An air cannon on a robot tilts on a 12 mm cross pin, and one of these parts holds each end of that pin. From the pin's axis, the top of a 50 mm square aluminium beam lies 38 mm below, and the beam's rear face 10 mm behind. The cannon's two bearing collars end 40 mm either side of the mid-plane, and its round air chamber swings over the pivot with its surface 18 mm from the axis. Recoil brings 1.3 kN to each part, rearward and down at 44 to 61 degrees. Both pin holes must be in line once the frame is finished. Two are needed a year.

Recoil pushes back as well as down, so the part must not tip off the beam. I cut it from 8 mm 5052-H32 plate. It stands on the beam's top along 44 mm, and a hook 9 mm wide reaches 36 mm down the rear face. When the load tips the cheek backward, the hook presses on that face and relieves the weld.

At the lowest angle the foot sees about 42 N m over 8 × 53² / 6 mm³. With the downward load that makes 13 MPa. The pin presses on its hole with 1,300 / (12 × 8) = 14 MPa.

The head has a 14 mm radius: 8 mm of metal round the pin, and 4 mm of air under the chamber. Welding would pull two finished holes out of line, so the 12 mm hole is drilled and reamed through both cheeks after they are welded on.

The part in CadQuery (millimetres):

```python
"""Pivot cheek. Stands on the pivot beam and hooks over its rear face; the origin is the pivot."""

import math
import cadquery as cq

MEMBER_Z = 50
BEAM = 50
BEAM_X = 335
BEAM_TOP = MEMBER_Z + BEAM
PIVOT = (320, 138)
PIVOT_PIN = 12
LUG_T = 8
CHEEK_R = 14


def sin(degrees):
    return math.sin(math.radians(degrees))


def cos(degrees):
    return math.cos(math.radians(degrees))


def polar(radius, degrees):
    return radius * cos(degrees), radius * sin(degrees)


back, seat = BEAM_X - BEAM / 2 - PIVOT[0], BEAM_TOP - PIVOT[1]
outline = [
    (-CHEEK_R - 5, seat - 36),
    (back, seat - 36),
    (back, seat),
    (back + BEAM - 6, seat),
    (back + BEAM - 6, seat + 8),
    polar(CHEEK_R, 45),
    polar(CHEEK_R, 170),
    (-CHEEK_R - 5, seat + 8),
]
cheek = (
    cq.Workplane("XY")
    .polyline(outline)
    .close()
    .extrude(LUG_T)
    .union(cq.Workplane("XY").circle(CHEEK_R).extrude(LUG_T))
    .faces(">Z")
    .workplane(origin=(0, 0, 0))
    .hole(PIVOT_PIN)
)

result = cheek
```
